The drive-end shield of a closed servo motor bolts to the machine and carries the front bearing. Distances run back from the mounting face; seen from behind, x is right, y up from the shaft axis.

- Machine: spigot 95 j6, 3.5 high; four 9 mm holes on a 115 circle at 45°.
- Motor housing: faces the flange at 10, bore 88 H7, sealed by an O-ring 85 x 1.5. Nothing may reach past 25.5.
- Bearing: 52 outside, from 10.5 to 25.5, free to slide; 908 N across. A wave washer, 51.5 x 42.5 and 2.2 high, pushes it back with 180 N.
- Snap-in cap: 58.94 outside, from 3.5 to 6.5, with a 59.34 bead at 5.35.
- Four M4 screws at (±25.6, 43.7) and (±42.4, -27.4), ending at 3.2, up to 3.8 kN each.
- Dowel 3 x 10 at (20.5, -44.6), half its length in each part.
- 12,000 a year; peak torque 18.3 N m.

Spigot, bearing and housing must share one axis, while most of the part is ribs and webs. At 12,000 a year I die-cast it in A380 with 0.5 mm of stock and turn only the fitting faces.

The bearing sits in a 60 mm boss, bored 52.02 so that the ring slides. A lip with a 44 mm opening parts it from the cap's seat and backs the wave washer. Eight ribs tie the boss to the pilot, which is 6 mm long, 0.03 under the housing's bore and grooved for the O-ring.

The M4 threads are 8.1 deep. The screws engage 6.8, about 1.5 diameters of full thread, which the soft casting needs. Arc-shaped furrows and small cores hollow the 10 mm flange between the screws, so that it has no thick lumps to shrink. A groove of 59.7 takes the cap's bead.

The part in build123d (millimetres):

```python
"""Front flange. Drive-end shield."""

import math
from build123d import *

FLANGE, FLANGE_T, FLANGE_DRAFT = 100, 10, 1.5
FLANGE_SIDE = [(FLANGE / 2, FLANGE / 2, 7), (FLANGE / 2, 11, 15), (52, 0, 48), (FLANGE / 2, -11, 15), (FLANGE / 2, -FLANGE / 2, 7)]
SPIGOT_D, SPIGOT_H = 95, 3.5
BOLT_CIRCLE, BOLT_HOLE = 115, 9
GROOVE_OUT, GROOVE_IN, GROOVE_FLOOR, RING_FACE = 42.5, 35.8, 2.3, 0.3  # radii and stations of the ring groove and the raised ring
CAP_D, CAP_SEAT = 59, 6.5
LIP_D, LIP_BACK = 44, 8.3  # the lip that the wave washer bears on
BOSS_D, BOSS_END = 60, 25.5
WEB_BACK, WEB_STEP = 7, 10.5
FURROW_R, FURROW_W, FURROW_DEEP = 47.2, 3, 6  # cores out the flange under the housing's wall
FURROWS = [(-25, 75), (67, 46), (130, 75), (220, 68), (300, 20)]  # start and arc, clear of the tie screws and the dowel
CORNER_CORES = [(43.2, 29.5), (-43.2, 29.5), (29.5, -42.6), (-29.5, -42.6)]
SMALL_CORES = [(31.8, 45.2), (-31.8, 45.2)]
STOCK = 0.5  # on the faces of castings that are machined
LEAD_IN = 0.5
BEAD_H = 0.2
BEAD_W = 1.2
FRONT_BORE = 88
PILOT_L, PILOT_PLAY, PILOT_WALL = 6, 0.03, 3.5  # the pilot centres the bearing in the housing
SEAL_GROOVE_W = 2.1
SEAL_GROOVE_DEEP = 1.15
SEAL_GROOVE_AT = 2.3
TIES = [(25.6, 43.7), (-25.6, 43.7), (42.4, -27.4), (-42.4, -27.4)]  # four M4 tie screws, outside the O-ring
TIE_D = 4
TIE_TAP = 8.1
TIE_DRILL = 9.2
DOWEL_AT = (20.5, -44.6)
DOWEL_D = 3
DOWEL_DEEP = 5.5
DOWEL_DRILL, DOWEL_DRILLED = 2.9, 6.2
SPOKES = 8
FRONT_BEARING = (25, 52, 15, 33.6)
PITCH = {2: 0.4, 3: 0.5, 4: 0.7}
UP, DOWN = (Align.CENTER, Align.CENTER, Align.MIN), (Align.CENTER, Align.CENTER, Align.MAX)


def slope(angle):
    return math.tan(math.radians(angle))


def outline(corners):
    """A face through the corners, each rounded by its radius."""
    with BuildSketch() as face:
        Polygon(*[c[:2] for c in corners], align=None)
        for x, y, radius in (c for c in corners if len(c) > 2):
            fillet(face.vertices().sort_by_distance((x, y, 0))[0], radius)
    return face.sketch


def both_sides(half, grown=0.0):
    """The corners of a symmetric section, anticlockwise, with every side moved out by grown."""
    corners, moved = half[::-1] + [(-c[0], *c[1:]) for c in half], []
    for before, here, after in zip(corners[-1:] + corners[:-1], corners, corners[1:] + corners[:1]):
        a, b = ((Vector(*q[:2]) - Vector(*p[:2])).normalized() for p, q in ((before, here), (here, after)))
        at = Vector(*here[:2]) + (a + b).cross(Vector(0, 0, 1)) * grown / (1 + a.dot(b))
        moved.append((at.X, at.Y, *[r + grown * math.copysign(1, a.cross(b).Z) for r in here[2:]]))
    return moved


def section(half, z, grown=0.0):
    return Plane.XY.offset(z) * outline(both_sides(half, grown))


def profile(corners):
    """A half section (radius, z) to revolve about Z."""
    return Plane.XZ * outline(corners)


def band(inner, outer, z0, z1):
    """The half section of a ring between two diameters."""
    return profile([(inner / 2, z0), (outer / 2, z0), (outer / 2, z1), (inner / 2, z1)])


def facing(points, z, way):
    """Places on the face at z, whose normal is way along Z."""
    return [Location(Plane((x, y, z), z_dir=(0, 0, way))) for x, y in points]


def tapped_hole(d, thread, drilled):
    with BuildPart() as hole:
        Cylinder(d / 2, thread, align=DOWN)
        Cylinder((d - PITCH[d]) / 2, drilled, align=DOWN)
    return hole.part


def dowel_hole():
    with BuildPart() as hole:
        Cylinder(DOWEL_D / 2, DOWEL_DEEP, align=DOWN)
        Cylinder(DOWEL_DRILL / 2, DOWEL_DRILLED, align=DOWN)
    return hole.part


def pilot(bore, play=PILOT_PLAY):
    """The outside of a pilot (radius, distance from its shoulder), with its O-ring groove."""
    r, floor = (bore - play) / 2, bore / 2 - SEAL_GROOVE_DEEP
    return [(r, 0), (r, SEAL_GROOVE_AT), (floor, SEAL_GROOVE_AT), (floor, SEAL_GROOVE_AT + SEAL_GROOVE_W), (r, SEAL_GROOVE_AT + SEAL_GROOVE_W), (r, PILOT_L - LEAD_IN), (r - LEAD_IN, PILOT_L)]


def front_flange_casting():
    back, spigot, pilot_r, pilot_end = FLANGE_T + STOCK, SPIGOT_D / 2 + STOCK, FRONT_BORE / 2 + STOCK, FLANGE_T + PILOT_L
    cap, seat, boss, inside = CAP_D / 2 - STOCK, FRONT_BEARING[1] / 2 - STOCK, BOSS_D / 2, FRONT_BORE / 2 - PILOT_WALL
    with BuildPart() as casting:
        loft([section(FLANGE_SIDE, -STOCK, -back * slope(FLANGE_DRAFT)), section(FLANGE_SIDE, back, STOCK * slope(FLANGE_DRAFT))])
        Cylinder(GROOVE_OUT + 1, 4 * back, mode=Mode.SUBTRACT)
        revolve(profile([
            (LIP_D / 2, CAP_SEAT - STOCK), (cap - 0.3, CAP_SEAT - STOCK, 0.8), (cap + 0.2, RING_FACE),
            (GROOVE_IN - 0.4, RING_FACE, 1.2), (GROOVE_IN, GROOVE_FLOOR, 0.8), (GROOVE_OUT - 0.3, GROOVE_FLOOR, 0.8),  # raised ring and groove
            (GROOVE_OUT + 0.2, 1 - SPIGOT_H), (GROOVE_OUT + 1.6, -SPIGOT_H - STOCK), (spigot - 0.15, -SPIGOT_H - STOCK), (spigot, -STOCK),  # spigot
            (pilot_r + 0.1, back), (pilot_r - 0.15, pilot_end + STOCK), (inside + 0.2, pilot_end + STOCK),  # pilot
            (inside - 0.4, WEB_BACK, 1.5), (cap + 5.2, WEB_BACK, 1.5), (cap + 4.6, WEB_STEP, 1.5), (boss + 0.6, WEB_STEP, 1.2),  # web
            (boss, BOSS_END, 0.8), (seat + 0.25, BOSS_END), (seat - 0.3, LIP_BACK + STOCK, 0.8), (LIP_D / 2, LIP_BACK + STOCK)]), Axis.Z)  # bearing boss
        with BuildSketch(Plane.XY.offset(WEB_BACK - 0.2)):  # ribs from the boss to the pilot
            with PolarLocations((boss + inside) / 2, SPOKES):
                Rectangle(inside - boss + 3, 3.4)
        extrude(amount=pilot_end - WEB_BACK - 0.8, taper=3)
        with BuildSketch(Plane.XY.offset(back)):
            add([SlotArc(Edge.make_circle(FURROW_R, start_angle=start, end_angle=start + arc), FURROW_W, mode=Mode.PRIVATE) for start, arc in FURROWS])
        extrude(amount=-FURROW_DEEP, taper=4, mode=Mode.SUBTRACT)
        fillet(casting.edges(Select.LAST).group_by(Axis.Z)[0], 0.8)
        for places, d in ((CORNER_CORES, 4.1), (TIES + SMALL_CORES, 3)):  # cored holes
            with Locations(*facing(places, back, 1)):
                Cone(d / 2 - 0.25, d / 2, TIE_TAP, align=DOWN, mode=Mode.SUBTRACT)
        with Locations((0, 0, -STOCK)), PolarLocations(BOLT_CIRCLE / 2, 4, 45):
            Cone(BOLT_HOLE / 2 - 0.26, BOLT_HOLE / 2 - 0.55, back + STOCK, align=UP, mode=Mode.SUBTRACT)
    return casting.part


FLANGE_FRONT_CUT = [(SPIGOT_D / 2 - LEAD_IN, -SPIGOT_H), (SPIGOT_D / 2, LEAD_IN - SPIGOT_H), (SPIGOT_D / 2, 0)]
CAP_SEAT_CUT = [(CAP_D / 2 + 0.8, RING_FACE), (CAP_D / 2, RING_FACE + 0.8), (CAP_D / 2, CAP_SEAT), (LIP_D / 2 - 1, CAP_SEAT)]
BEAD_GROOVE = CAP_D + 2 * BEAD_H + 0.3
FRONT_SEAT_CUT = [(FRONT_BEARING[1] / 2 + LEAD_IN, BOSS_END), (FRONT_BEARING[1] / 2 + 0.01, BOSS_END - LEAD_IN), (FRONT_BEARING[1] / 2 + 0.01, LIP_BACK), (LIP_D / 2 - 1, LIP_BACK)]

pilot_end = FLANGE_T + PILOT_L
with BuildPart() as flange:
    add(front_flange_casting())
    revolve(profile([(GROOVE_OUT - 2, -SPIGOT_H), *FLANGE_FRONT_CUT, (FLANGE, 0), (FLANGE, -10), (GROOVE_OUT - 2, -10)]), Axis.Z, mode=Mode.SUBTRACT)
    revolve(profile([(FLANGE, FLANGE_T), *[(r, FLANGE_T + z) for r, z in pilot(FRONT_BORE)], (BOSS_D / 2 + 8, pilot_end), (BOSS_D / 2 + 8, pilot_end + 2), (FLANGE, pilot_end + 2)]), Axis.Z, mode=Mode.SUBTRACT)
    for cut in (CAP_SEAT_CUT, FRONT_SEAT_CUT):
        revolve(profile([*cut, (cut[-1][0], cut[0][1])]), Axis.Z, mode=Mode.SUBTRACT)
    revolve(band(LIP_D, BEAD_GROOVE, CAP_SEAT - BEAD_W, CAP_SEAT), Axis.Z, mode=Mode.SUBTRACT)
    with PolarLocations(BOLT_CIRCLE / 2, 4, 45):
        Hole(BOLT_HOLE / 2)
    with Locations(*facing(TIES, FLANGE_T, 1)):
        add(tapped_hole(TIE_D, TIE_TAP, TIE_DRILL), mode=Mode.SUBTRACT)
    with Locations((*DOWEL_AT, FLANGE_T)):
        add(dowel_hole(), mode=Mode.SUBTRACT)

result = flange.part
```
